Keeps two rows of balls in one flank of a linear carriage when it is taken off its rail. Datum: middle of the carriage's length, midway between the rows; x outward from the carriage centre.

- Balls: 2.381 mm, centres at x 17.25, 3 mm above and below. They must snap in from outside one by one, which calls for about 0.6 mm of give, and then stay in.
- In use it touches neither balls nor rail. The rail leaves a recess 5.6 high, out to x 19.1.
- Plastic end caps have outer faces at y ±29.7. Each has a bed there 3.7 high and 1 mm deep, open outward from x 11.6, with a 1.6 mm pin at x 13.6. A plate closes the bed.
- Length errors of up to 0.7 mm in all must not bow it.
- It is greased and works indoors; we need 10,000 a year.

A thin spring strip between the rows does this: pierced and blanked from 0.3 mm stainless spring steel 301, with both ends formed square.

It is 5 mm high and its inner face lies at x 18.5. Its edges then clear the running balls by 0.15 mm, but stand in their way when they try to fall out. To the rail's recess it has 0.3 mm all round.

For a ball to snap in, the strip bows 0.6 mm over about 59 mm. That gives 6 x 193,000 x 0.6 x 0.3/58.7² = 60 MPa, far below yield.

The end tabs are 3.6 high and have a 1.7 mm hole for the pin. In the 1 mm bed each can move 0.35 mm either way, which takes up the 0.7 mm of length error without bowing the strip. The strip narrows to the tabs' height just before the bends.

CAD program (CadQuery, mm):

```python
"""Ball retainer. A strip between the two ball rows, with a square tab hooked loosely in each end cap."""

import cadquery as cq

BLOCK_L = 47.4
CAP_T = 6
STRIP_T, STRIP_W, STRIP_X, STRIP_BEND, TAB_W = 0.3, 5, 18.5, 1.2, 3.6
TAB_END_X, TAB_R, TAB_PIN_X, TAB_PIN_D = 11.8, 0.4, 13.6, 1.6   # each tab hooks on a pin of the end cap
TAB_FLOAT = 0.35                               # either way in its bed, so that no error in length bows the strip
MOULDED_PLAY = 0.1
CAP_FACE = BLOCK_L / 2 + CAP_T
TAB_FACE, TAB_HOLE = CAP_FACE - TAB_FLOAT, TAB_PIN_D + MOULDED_PLAY


def both_sides(half):
    return half + [(-x, z) for x, z in reversed(half)]


reach = TAB_FACE - STRIP_T / 2
back, straight = STRIP_X + STRIP_T / 2, TAB_FACE - STRIP_T - STRIP_BEND - 1
bend = STRIP_BEND + STRIP_T / 2

strip = (
    cq.Workplane("XY")
    .moveTo(TAB_END_X, -reach)
    .lineTo(back - bend, -reach)
    .tangentArcPoint((back, bend - reach), relative=False)
    .lineTo(back, reach - bend)
    .tangentArcPoint((back - bend, reach), relative=False)
    .lineTo(TAB_END_X, reach)
    .offset2D(STRIP_T / 2)
    .extrude(TAB_W / 2, both=True)
)

# square tab ends with rounded corners
ends = cq.Workplane("XY").box(TAB_W, 2 * CAP_FACE, TAB_W).translate((TAB_END_X - TAB_W / 2, 0, 0))
strip = strip.cut(ends).edges("|Y and <X").fillet(TAB_R)

# pin holes
holes = cq.Workplane("XZ").moveTo(TAB_PIN_X, 0).circle(TAB_HOLE / 2).extrude(CAP_FACE, both=True)
strip = strip.cut(holes)

# the wide part between the ball rows
wide = (
    cq.Workplane("YZ", origin=(STRIP_X, 0, 0))
    .polyline(both_sides([(straight - 1, -STRIP_W / 2), (straight, -TAB_W / 2), (straight, TAB_W / 2), (straight - 1, STRIP_W / 2)]))
    .close()
    .extrude(STRIP_T)
)

result = strip.union(wide)
```
